- One of the two anticlockwise propellers (seen from above) of a caged toy quadcopter.
- It must lift 15 g in the hover with reserve, at up to 15,000 rpm. Peak torque is 3.0 mN m.
- Datum: rotor axis; height 0 is the shoulder that it sits on.
- Drive stem: 2.8 mm in diameter, flats 2.4 apart, 3.3 high, with a 1.1 pilot hole 4.1 deep. A moulding gate leaves a stub up to 0.5 high on its end, off centre between the flats.
- Screw: 1.4 x 5 tapping, head 2.7 x 1.15.
- Around it: cage pegs reach in to 29.3 radius. The grille's underside is at 12.6 near the middle and 9.8 at 27 radius.
- Below: a motor shaft ends at −1.2, 5.7 from the axis.
- It will strike fingers and furniture, and a parent replaces it.
- 400,000 a year.

Lift at low power wants a large disc, so the blades reach 27 mm and leave about 2.3 mm to the pegs. Three wide, steep, cambered blades suit the modest speed. The lift itself must be tested.

I choose PP because it is light and bends in a strike where a stiffer plastic would chip. The blades are 0.85 mm thick, and 0.68 mm at the edges, measured square to the chord, so that the mould fills them. The camber thins the trailing edge's wall to a little under 0.6 mm near 9 mm radius, which PP still fills over so short a way.

Near the hub the trailing edge is cut straight. Without that cut the blade's lower edge would hit the end of the motor shaft.

The hub is 4.3 mm across. Its socket has two flats with 0.1 mm of play, so torque does not rest on the screw. A groove 1.2 mm wide and 0.8 mm deep clears the gate's stub, whichever way round the propeller goes on. The screw's head sits in a recess 4.9 mm above the shoulder and leaves 3.4 mm of thread in the stem.

The model, in build123d:

```python
"""Propeller B. Heights here are 26.2 more than in the brief: the shoulder that it sits on is at HUB_BOTTOM."""

import math
from functools import cache
from build123d import *

DRAFT, SLIGHT_DRAFT = 1.0, 0.55   # degrees
CLEAR_D = 1.6
STEM_D, STEM_FLAT, STEM_TOP, STEM_PLAY = 2.8, 1.2, 29.5, 0.1
GATE_ROOM_W, GATE_ROOM_H = 1.2, 0.8   # a groove in the propeller's seat clears the gate's vestige on the stem's end, either way round
BLADES, HUB_D, HUB_BOTTOM, HUB_TOP, HUB_SEAT, HUB_RECESS_D = 3, 4.3, 26.2, 33.6, 31.1, 2.9
BLADE_T, BLADE_EDGE = 0.85, 0.68
BLADE_ROWS = [   # radius, leading edge (across, height), trailing edge (across, height), camber
    (1.2, (1.2, 32.4), (-2.6, 24.4), 0.3),
    (4.5, (2.9, 32.9), (-5.2, 24.4), 0.7),
    (9.0, (4.2, 33.1), (-6.8, 25.3), 0.9),
    (15.0, (4.3, 32.9), (-6.0, 26.9), 0.7),
    (21.0, (4.0, 32.4), (-4.7, 28.6), 0.45),
    (24.5, (3.5, 32.0), (-3.6, 29.7), 0.3),
    (26.3, (2.6, 31.6), (-2.4, 30.3), 0.15),
    (27.0, (1.1, 31.3), (-0.9, 30.9), 0.03),
]
BLADE_ROOT, BLADE_CORNER = (1.5, -0.9), (9.3, -6.8)   # the trailing edge is straight between these


def lean(height, angle=DRAFT):
    """How far a drafted wall moves over that height."""
    return height * math.tan(math.radians(angle))


def turned(*outline):
    """A solid of revolution about z, through corners (radius, height)."""
    with BuildPart() as part:
        with BuildSketch(Plane.XZ) as section:
            Polygon(*outline, align=None)
        revolve(section.sketch, Axis.Z)
    return part.part


def post(d, root, tip, draft=DRAFT):
    """A round boss or core pin, d across at the height root, that tapers to the height tip."""
    return turned((0, root), (d / 2, root), (d / 2 - lean(abs(tip - root), draft), tip), (0, tip))


def stem_section(play=0.0):
    """The gear's stem, whose two flats drive the propeller."""
    with BuildSketch() as section:
        Circle((STEM_D + play) / 2)
        with PolarLocations(STEM_FLAT + play / 2, 2, 90):
            Rectangle(STEM_D, STEM_D, align=(Align.MIN, Align.CENTER), mode=Mode.SUBTRACT)
    return section.sketch


def blade_line(row, middle=0.0, edge=0.0):
    """A cambered line from leading to trailing edge, so far off the blade's mean line in its middle and at its edges."""
    x, (y0, z0), (y1, z1), camber = row
    steep = math.hypot(y1 - y0, z1 - z0) / (y0 - y1)
    points = [(x, y0, z0 + edge * steep), (x, (y0 + y1) / 2, (z0 + z1) / 2 + (camber + middle) * steep), (x, y1, z1 + edge * steep)]
    return Edge.make_spline(points, parameters=[0, 0.5, 1])


def blade_section(row):
    top, bottom = (blade_line(row, side * BLADE_T / 2, side * BLADE_EDGE / 2) for side in (1, -1))
    return Face(Wire([top, Edge.make_line(top @ 1, bottom @ 1), bottom, Edge.make_line(bottom @ 0, top @ 0)]))


def blade():
    with BuildPart() as part:
        loft([blade_section(row) for row in BLADE_ROWS])
        along = Vector(BLADE_CORNER) - Vector(BLADE_ROOT)
        split(bisect_by=Plane(BLADE_ROOT, z_dir=along.rotate(Axis.Z, 90)))
    return part.part


@cache
def make_propeller_b():
    """It turns anticlockwise, seen from above."""
    with BuildPart() as part:
        add(turned((0, HUB_BOTTOM), (HUB_D / 2, HUB_BOTTOM), (HUB_D / 2 + lean(4, SLIGHT_DRAFT), STEM_TOP + GATE_ROOM_H), (HUB_D / 2, HUB_TOP), (0, HUB_TOP)))
        with PolarLocations(0, BLADES):
            add(blade())
        with BuildSketch(Plane.XY.offset(HUB_BOTTOM - 2)) as socket:
            add(stem_section(STEM_PLAY))
        extrude(socket.sketch, STEM_TOP - HUB_BOTTOM + 2, mode=Mode.SUBTRACT)
        with BuildSketch(Plane.XY.offset(STEM_TOP)) as groove:
            add(stem_section(STEM_PLAY))
            Rectangle(HUB_D, GATE_ROOM_W, mode=Mode.INTERSECT)
        extrude(groove.sketch, GATE_ROOM_H, mode=Mode.SUBTRACT)
        add(post(HUB_RECESS_D, HUB_TOP + 1, HUB_SEAT, SLIGHT_DRAFT), mode=Mode.SUBTRACT)
        Cylinder(CLEAR_D / 2, 2 * HUB_TOP, mode=Mode.SUBTRACT)
    return part.part


result = make_propeller_b()
```
